Wanted: the screw that lifts the head and glassware of a benchtop evaporator by 120 mm in under 30 seconds, and holds them there when the power fails.

Heights are from the screw's seat in the coupling below.

- Coupling: bore 11.1 mm, 17 mm deep, with a 3 mm cross pin at 9 mm.
- Nut: bronze, 25 mm long. Its thread will be cut to match yours. Its lower end travels from 118 to 238 mm.
- A steel plate lies across the axis at 328 mm. Nothing supports the top of the screw.

The motor turns at 200 rpm and gives 0.35 N m. The moving weight is under 200 N, and somebody leaning on the handle can add 100 N while it stands still. Sideways forces go into separate guide rods. It works inside a closed column. Quantity: 300 a year.

Holding without power decides the thread. Tr12 x 2 has a lead angle of atan(2 / (π x 11)) = 3.3 degrees, well below the friction angle of steel on bronze, about 8.8 degrees, so the load cannot turn it back. It is still quick enough: 200 rpm x 2 mm is 400 mm a minute, and 120 mm takes 18 s. Raising 200 N needs 200 x 5.5 mm x tan(12.1°) = 0.24 N m of the motor's 0.35.

The thread is rolled in C45. Rolling starts from a blank at pitch diameter, 11 mm, and that same blank, left plain, fits the coupling.

The screw is 270 mm long. The nut works between 118 and 263 mm, so the thread runs from 110 mm to the top, with 8 and 7 mm to spare.

The weakest section is at the 3 mm pin hole, with about 62 mm² left: 300 / 62 = 4.8 MPa.

The model, in CadQuery:

```python
"""Lift screw."""

import cadquery as cq

LEAD_D = 12
LEAD_BLANK = 11
LEAD_L = 270
LEAD_THREAD = 160
LEAD_PIN = 9


screw = (
    cq.Workplane("XY")
    .circle(LEAD_BLANK / 2)
    .extrude(LEAD_L - LEAD_THREAD)
    .faces(">Z")
    .workplane()
    .circle(LEAD_D / 2)
    .extrude(LEAD_THREAD)
)
pin_hole = cq.Workplane("XZ", origin=(0, 0, LEAD_PIN)).circle(1.5).extrude(LEAD_D, both=True)

result = screw.cut(pin_hole)
```
